A robot arm stands on top of a lifting ram, a steel tube 160 mm square with 6 mm walls and 12 mm outer corners. This part closes the tube's upper end and is the arm's seat. From the tube's axis, the arm's mounting plates bring six M12 screws on a 110 mm circle, the first at 30°, reaching 20 mm down, and two 10 mm dowels on the same circle at 0° and 180°. The arm tilts the seat with 685 N m and twists it with up to 1,140 N m. The ram slides through a close-fitting wiper, so nothing may stand out beyond the tube. Yearly need: 200.

The seat has to be flat, threaded and flush with the tube. A 160 mm square of S235 with 12 mm corners, laser-cut from 20 mm plate, welds straight onto the tube's end. Its top is ground by 0.4 mm after welding, because the seam pulls it out of flat. The dowel holes are reamed then too.

The seam runs round the outside and has to be dressed flush for the wiper. If the lid's lower edge were square, dressing would leave the weld nothing but its penetration to hold the arm. So that edge is bevelled after cutting, 5 mm at 45° all round, for the weld to fill. The lid still stands on the inner 1 mm of the tube's wall.

The finished 19.6 mm gives the M12 screws more than one and a half diameters of thread. Tilting loads the worst screw with 4 × 685 / (6 × 0.11) = 4.2 kN. If friction gave nothing, the twist would put 1,140 / 0.11 = 10.4 kN on each dowel, or 132 MPa in shear.

All holes lie within 61 mm of the axis, clear of the tube's wall at 74 mm.

The model, in CadQuery:

```python
"""Ram lid. Flush with the ram; its top is ground and its dowel holes are reamed after welding."""

import cadquery as cq

RAM = 160
RAM_R = 12
ARM_PLATE_CIRCLE = 110
GROUND = 0.4  # taken off the top after welding
RAM_LID_T = 20 - GROUND
HEAD_DOWEL = (10, 50)
WELD_BEVEL = 5  # at 45 degrees; holds the weld once its outside is dressed flush

stock = 0

t = RAM_LID_T + stock
lid = (
    cq.Workplane("XY")
    .rect(RAM, RAM)
    .extrude(t)
    .edges("|Z")
    .fillet(RAM_R)
    .faces("<Z")
    .edges()
    .chamfer(WELD_BEVEL)
)
lid = (
    lid.faces(">Z")
    .workplane(origin=(0, 0, t))
    .polarArray(ARM_PLATE_CIRCLE / 2, 30, 360, 6)
    .hole(12)
    .polarArray(ARM_PLATE_CIRCLE / 2, 0, 360, 2)
    .hole(HEAD_DOWEL[0])
)

result = lid
```
